This gear sits on the 2 mm shaft of a small motor and drives an acetal wheel with 39 teeth of module 0.5, profile shift -0.4, its teeth thinned by 0.12 mm for backlash, at a ratio of 3.9 and a centre distance of 12.25 mm. Measured down from the motor's mounting face, the motor's nose ends at 2 mm, the wheel's teeth reach from 2.6 to 5.3 and the shaft ends at 6; the motor is lowered with the gear in place, through a hole of 8.1 mm and into mesh. It turns at up to 16,400 rpm both ways, in grease, carries 15 mN m at stall, and 100,000 are needed a year.

The ratio gives ten teeth, and stall puts 15 / 2.5 = 6 N on them. At 16,400 rpm true running matters more than strength. The blank is therefore turned in free-cutting brass, reamed, and hobbed on that bore. Brass also runs well against acetal.

Ten teeth are undercut unless they are shifted by about 0.42. A shift of +0.4 nearly cures that, and it cancels the wheel's -0.4, so the centres stay at 12.25 mm. The tips come to 6.4 mm and pass the 8.1 mm hole.

The length of 3.4 mm covers the wheel's teeth with 0.3 mm or more to spare at each end and stays 0.3 mm off the motor's nose. The bore is 1.98 mm for a press fit, with a lead-in on the motor's side. At the other end the teeth are chamfered by 0.3 mm, so that they slide into mesh.

CAD program (CadQuery, mm):

```python
"""Pinion. Its teeth are chamfered at the end that slides into mesh.

That end lies on z = 0, 5.7 below the motor's mounting face; z runs up toward the motor.
"""

import math
import cadquery as cq

LEAD_IN = 0.3
PINION = (0.5, 10, 0.4, 0)
PRESSURE_ANGLE = 20


def involute(angle):
    return math.tan(angle) - angle


PINION_SPAN = (2.3, 5.7)
PINION_BORE = 1.98


def root_r(gear):
    module, teeth, shift, _ = gear
    return module * (teeth / 2 - 1.25 + shift)


def tip_r(gear):
    module, teeth, shift, _ = gear
    return module * (teeth / 2 + 1 + shift)


def toothed(gear):
    """Outline of an involute spur gear, with a tooth on +x."""
    module, teeth, shift, thinning = gear
    alpha = math.radians(PRESSURE_ANGLE)
    pitch, root, tip = module * teeth / 2, root_r(gear), tip_r(gear)
    base = pitch * math.cos(alpha)
    thick = module * (math.pi / 2 + 2 * shift * math.tan(alpha)) - thinning
    foot = root + module / 4  # the mate's tips stay above the round root
    start = max(base, foot)

    def point(r, side, k):
        roll = math.acos(min(base / r, 1))
        turn = 2 * math.pi * k / teeth + side * (thick / (2 * pitch) + involute(alpha) - involute(roll))
        return r * math.cos(turn), r * math.sin(turn)

    outline = cq.Workplane("XY").moveTo(*point(foot, -1, 0))
    for k in range(teeth):
        rising, falling = (
            [point(start + (tip - start) * f, side, k) for f in (0, 0.15, 0.5, 1)] for side in (-1, 1)
        )
        if start > foot:
            outline = outline.lineTo(*rising[0])
        outline = (
            outline.spline(rising[1:], includeCurrent=True)
            .threePointArc(point(tip, 0, k), falling[-1])
            .spline(falling[-2::-1], includeCurrent=True)
        )
        if start > foot:
            outline = outline.lineTo(*point(foot, 1, k))
        outline = outline.threePointArc(point(root, 0, k + 0.5), point(foot, -1, k + 1))
    return outline.close()


length = PINION_SPAN[1] - PINION_SPAN[0]
lead_in = cq.Workplane("XY").circle(tip_r(PINION) - LEAD_IN).extrude(length, taper=-45)

result = (
    toothed(PINION)
    .extrude(length)
    .intersect(lead_in)
    .faces(">Z")
    .workplane(origin=(0, 0, length))
    .cskHole(PINION_BORE, PINION_BORE + 2 * LEAD_IN, 90)
)
```
